- Carries the output of a small strain wave reducer into a robot's tool flange, and turns in the wrist's last bearing.
- Datum: the face against the reducer's flexible cup, z = 0.
- Cup: 11 mm bore in a 3 mm boss, six M3 screws on a 17 mm circle, one 3 mm dowel 9.25 mm from the axis, midway between two screws. The dowel hole's place scatters from cup to cup.
- Bearing: crossed roller, 25 × 41 × 8, from z = 3 to 11. Its inner ring must be clamped.
- Tool flange: inner face at z = 11, with a 10.98 mm spigot that reaches back 4 mm. Screws and dowel run on into it.
- Loads: 10 N m peak twist; 90 N acting 80 mm from the bearing.
- Greased and sealed in.
- Number needed: 800 a year.

One dowel takes the whole peak twist if the screws slip: 10 / 0.00925 = 1,080 N, or 153 MPa across 3 mm. A press fit under that load calls for steel, and C45 also gives a firm bearing journal.

The hub is solid but for its holes and a 4 mm recess for the tool flange's spigot. A 29 mm collar, 3 mm thick, backs the bearing. The 25.01 mm journal ends at z = 10.85, 0.15 mm short of the ring's face, so the tool flange meets the ring first and clamps it.

On the cup's side a 10.96 mm pilot, 2.5 mm long, leaves 0.04 mm of play to take up the scatter of the dowel hole. The journal is turned first and then held in a collet to turn the cup's seat true to it. The mill drills six 3.4 mm holes and reams the dowel's.

CAD program (FreeCAD, mm):

```python
"""Twist hub. The flexspline's solid seat, and the journal of the crossed roller bearing.
Here z counts from the wrist's bend axis: the face against the cup, the brief's z = 0, lies at z = 64."""

import math
import FreeCAD as App
import Part
from FreeCAD import Vector

LEAD_IN = 0.5
SLIP = 0.02  # half the pilot's play in the cup's bore
BEARING_GRIP = 0.01  # a bearing's journal is so much over size
NIP = 0.15
CLEARANCE = {3: 3.4, 4: 4.5, 5: 5.5, 6: 6.6, 8: 9, 10: 11}
TWIST_SPLINE_X = 45.5
FLANGE_BEARING = (25, 41, 8)
SET_DOWEL_PCD = 18.5
SET_BORE = 11
SET_BOSS_PCD = 17
LONG_CUP = (6, 18.5, 3)
Z = Vector(0, 0, 1)


def ring(pcd, count, start=0.0):
    """The places on a bolt circle."""
    turns = [math.radians(start + 360 * k / count) for k in range(count)]
    return [(pcd / 2 * math.cos(t), pcd / 2 * math.sin(t)) for t in turns]


def turned(profile):
    """A half section in the XZ plane from corners (radius, z) or (radius, z, chamfer)."""
    points = []
    for k, corner in enumerate(profile):
        here = Vector(corner[0], 0, corner[1])
        beside = [Vector(p[0], 0, p[1]) for p in (profile[k - 1], profile[(k + 1) % len(profile)])]
        points += [here + (p - here).normalize() * corner[2] for p in beside] if len(corner) > 2 else [here]
    return Part.Face(Part.makePolygon(points + points[:1]))


def through_holes(spots, d, top, bottom):
    """Holes along z that run out 1 mm past the bottom face."""
    return [Part.makeCylinder(d / 2, top - bottom + 2, Vector(x, y, bottom - 1)) for x, y in spots]


CUP_END = TWIST_SPLINE_X + LONG_CUP[1]
HUB_COLLAR = 3
SET_DOWELS = ring(SET_DOWEL_PCD, 2, 90)
TWIST_DOWEL = SET_DOWELS[:1]  # pilots centre flexspline, hub and tool flange, and one dowel clocks them: 153 MPa of shear at the peak of 10 N m
RACE = (CUP_END + HUB_COLLAR, CUP_END + HUB_COLLAR + FLANGE_BEARING[2])
RACE_SHOULDER = 14.5
SHANK_R = (FLANGE_BEARING[0] + BEARING_GRIP) / 2
HUB_END, HUB_SPIGOT = RACE[1] - NIP, 4  # the tool flange bears on the inner ring first
HUB_PILOT_R = (SET_BORE - 2 * SLIP) / 2  # its play takes up the scatter of the dowel's place in the bought flexspline

hub = turned([
    (0, CUP_END - 2.5), (HUB_PILOT_R, CUP_END - 2.5, LEAD_IN), (HUB_PILOT_R, CUP_END),
    (RACE_SHOULDER, CUP_END, 0.3), (RACE_SHOULDER, RACE[0], 0.3), (SHANK_R, RACE[0]),
    (SHANK_R, HUB_END, LEAD_IN), (SET_BORE / 2, HUB_END, LEAD_IN),
    (SET_BORE / 2, HUB_END - HUB_SPIGOT), (0, HUB_END - HUB_SPIGOT),
]).revolve(Vector(0, 0, 0), Z, 360)

screw_holes = through_holes(ring(SET_BOSS_PCD, 6), CLEARANCE[3], HUB_END, CUP_END)
flexspline_dowel = through_holes(TWIST_DOWEL, 3, HUB_END, CUP_END)

result = hub.cut(screw_holes + flexspline_dowel)
Part.show(result)
```
